Each lift has two of these, 40 a year in all. The part carries a hand grip beside the arm of a cleanroom manipulator.

Measure from the arm's flank, a flat aluminium face 60 mm high. The grip is a 35 mm aluminium bar parallel to the flank, with its axis 83 mm out and 25 mm above the flank's lower edge. Towards the flank it has a flat, 14.5 mm from its axis and 88.4 mm long, with square ends. The grip's far end is 234 mm from the middle of that flat.

An operator pushes there with 250 N in any direction. A 2.5 mm cable must pass, hidden, from the flank into the middle of the flat. There should be no crevices that a wipe can't reach.

A push at the grip's far end twists the joint with 250 × 0.234 = 58 N m, so the part has to be broad along the grip. I make it 88 mm, which drops into the 88.4 mm flat. The square ends only place it; the screws hold it. The length is what remains between flank and flat, 68.5 mm.

A plain 6061 block, 20 mm thick, is enough. The same push up or down bends its root with 250 × 83 mm = 21 N m, only about 3.5 MPa, and twists it with the 58 N m, about 6 MPa in shear. The thickness also matches the width of the grip's flat.

Two 6.6 mm holes, 60 mm apart, run the full length. Long M6 screws pass from the grip through the block into the arm, so one pair clamps all three pieces and nothing shows on the block. A push up or down at the grip's far end loads the joint at each screw sideways with 58 N m / 60 mm + 125 N = 1.1 kN. At a friction of 0.15 that takes 7.3 kN of clamping a screw, so the screws must be class 80 stainless, tightened to about 8 kN; class 70 gives only about 6 kN. The cable has a 9 mm hole between them. The block is milled, stood on edge for the holes, and anodised.

Left open, the joint misses the need for no crevices: the play in the flat leaves a slit about 0.2 mm wide and up to 3 mm deep at each end of the block, and each screw's head, sunk 6 mm into the grip, leaves a 0.5 mm ring round it and an open socket. So slits, rings and sockets are all filled flush with neutral-cure silicone sealant at assembly. It is pressed in once the screws are tight, so that none gets between the clamped faces, and wiped off level, which leaves no gap open. To tighten a screw again, its socket must be dug clear and then refilled.

CAD program (CadQuery, mm):

```python
"""Handle arm. x runs along the grip and y out from the arm's flank; z = 0 is the height of the grip's axis, 25 mm above the flank's lower edge."""

import cadquery as cq

LINK2_W = 86
ARM_W, ARM_T, ARM_SCREW = 88, 20, 30
GRIP_Y = 126
GRIP_FLAT = 14.5
CABLE_WAY = 9
CLEAR = {3: 3.4, 4: 4.5, 5: 5.5, 6: 6.6, 8: 9, 10: 11}
BOTH = (-1, 1)

length = GRIP_Y - GRIP_FLAT - LINK2_W / 2
result = (
    cq.Workplane("XY")
    .box(ARM_W, length, ARM_T, centered=(True, False, True))  # the slits at its ends, in the grip's flat, are sealed at assembly
    .faces("<Y")
    .workplane(origin=(0, 0, 0))
    .hole(CABLE_WAY)
    .pushPoints([(k * ARM_SCREW, 0) for k in BOTH])
    .hole(CLEAR[6])
)
```
